This disc clamps the rim of a thin metal diaphragm in a gas valve and guides the button that pushes it. Its lower face is zero.

- Below: a diaphragm 21.7 mm across, free over 19 mm, with a dome that rises 0.6 mm above zero. It needs backing at 10 bar.
- Around: a 22 mm recess in the valve body, up to 1.0 mm.
- Above: a nut's shoulder bears at 3.0 mm, outside an 18 mm opening. The force is 13 to 26 kN.
- Within that opening there is room up to 5.2 mm.
- The button has a flange 9.4 mm across and 1 mm thick, at zero when shut, and a 5.92 mm shank. It rises 0.55 mm and must stay upright.
- The clamped joint is the only seal to the room.
- Up to 200 °C, no gas contact. 5,000 a year.

All the clamping force passes through a narrow ring, from 19 mm to the chamfer at 21.25 mm. That is 71 mm², so 26 kN makes 366 MPa. Annealed 316 would yield, so I use 17-4PH, turned and then age-hardened. The clamping face and the bore are ground afterwards, because the joint needs a flat face and the button a square guide.

The underside is a shallow spherical hollow, 0.7 mm deep over 19 mm. It leaves the 0.6 mm dome free, yet catches it after 0.1 mm at most if gas pushes it up.

A pocket 10 mm wide and 1.85 mm deep takes the button's flange, with 0.3 mm to spare at full lift. That leaves little of the 3 mm disc for guiding, so a 10 mm hub rises to 4.6 mm. The 6 mm bore is then 2.75 mm long, including a 0.3 mm chamfer at its lower end that leads the shank in.

The model, in FreeCAD:

```python
"""Bonnet."""

import FreeCAD as App
import Part
from FreeCAD import Vector

LIFT = 0.55
BREAK = 0.3
CHAMBER_D = 19
BONNET_D, BONNET_H, BONNET_BORE, DOME_ROOM = 21.85, 3, 6, 0.7
BONNET_HUB_D = 10
BONNET_HUB_TOP = 4.6
BUTTON_FLANGE_D = 9.4
BUTTON_FLANGE_H = 1


def rod(d, z0, z1):
    return Part.makeCylinder(d / 2, z1 - z0, Vector(0, 0, z0))


def rims(piece, *places):
    """The round edges at the given (diameter, height) places."""
    return [e for e in piece.Edges if isinstance(e.Curve, Part.Circle)
            and any(abs(e.Curve.Radius - d / 2) < 1e-3
                    and (e.Curve.Center - Vector(0, 0, z)).Length < 1e-3 for d, z in places)]


stock = 0

guide, guide_z = BONNET_BORE - 2 * stock, BUTTON_FLANGE_H + LIFT + BREAK
bonnet = rod(BONNET_D, -stock, BONNET_H)
bonnet = bonnet.fuse(rod(BONNET_HUB_D, BONNET_H, BONNET_HUB_TOP)).removeSplitter()
# A hollow that backs the domes under pressure
dome_r = CHAMBER_D ** 2 / (8 * DOME_ROOM) + DOME_ROOM / 2
bonnet = bonnet.cut(Part.makeSphere(dome_r, Vector(0, 0, DOME_ROOM - dome_r)))
bonnet = bonnet.cut(rod(BUTTON_FLANGE_D + 2 * BREAK, 0, guide_z))
bonnet = bonnet.cut(rod(guide, 0, BONNET_HUB_TOP)).removeSplitter()
bonnet = bonnet.makeChamfer(BREAK, rims(bonnet, (BONNET_D, -stock), (BONNET_D, BONNET_H),
                                        (BONNET_HUB_D, BONNET_HUB_TOP), (guide, guide_z)))

result = bonnet
Part.show(result)
```
